- Carries a camera housing 3 to 6 mm forward of a crawler's nose plate, with a gasket on each side.
- Need: ten a year.
- Datum: camera axis.
- Nose plate: 4 mm thick, with a 30 mm central hole for the camera's lead. The camera's 16 mm square circuit stands 4 mm out of the back of its housing.
- Camera housing: 50 x 44 mm with 11 mm corner radii.
- Four M3 x 16 screws come from behind the plate at ±11 and ±19 mm. They must reach at least 5 mm into the housing. Each gasket is 0.85 mm thick when squeezed.
- The plate's own screw heads begin 51 mm from the axis and must stay reachable.
- Front edge exposed to water and scraping scale.

A round spacer suits the lathe: turned from 6061 bar, then drilled with four 3.4 mm clearance holes and anodised.

The screws limit the height. With 4 mm, they reach 16 − 4 − 4 − 1.7 = 6.3 mm into the camera housing. At 6 mm they would reach only 4.3, below the 5 required.

The diameter is 70 mm. The housing measures 57.6 mm over its rounded corners, so its gasket lies fully on flat metal with 4.7 mm to spare, and the plate's screws remain free. The bore repeats the plate's 30 mm, so the circuit and lead meet no step.

Both faces are flat, since each presses a gasket. The exposed front edge has a 1.5 mm chamfer, so scale slides off it.

CAD program (FreeCAD, mm):

```python
"""Camera boss."""

import FreeCAD as App
import Part
from FreeCAD import Vector

BOSS_D, BOSS_H, CAMERA_HOLE = 70, 4, 30
CAMERA_SCREWS = [(x, y) for x in (-11, 11) for y in (-19, 19)]

boss = Part.makeCylinder(BOSS_D / 2, BOSS_H)
top_edge = [e for e in boss.Edges if abs(e.CenterOfMass.z - BOSS_H) < 1e-6]
boss = boss.makeChamfer(1.5, top_edge)

holes = [Part.makeCylinder(CAMERA_HOLE / 2, BOSS_H)]
holes += [Part.makeCylinder(3.4 / 2, BOSS_H, Vector(x, y, 0)) for x, y in CAMERA_SCREWS]
boss = boss.cut(holes)

result = boss
Part.show(result)
```
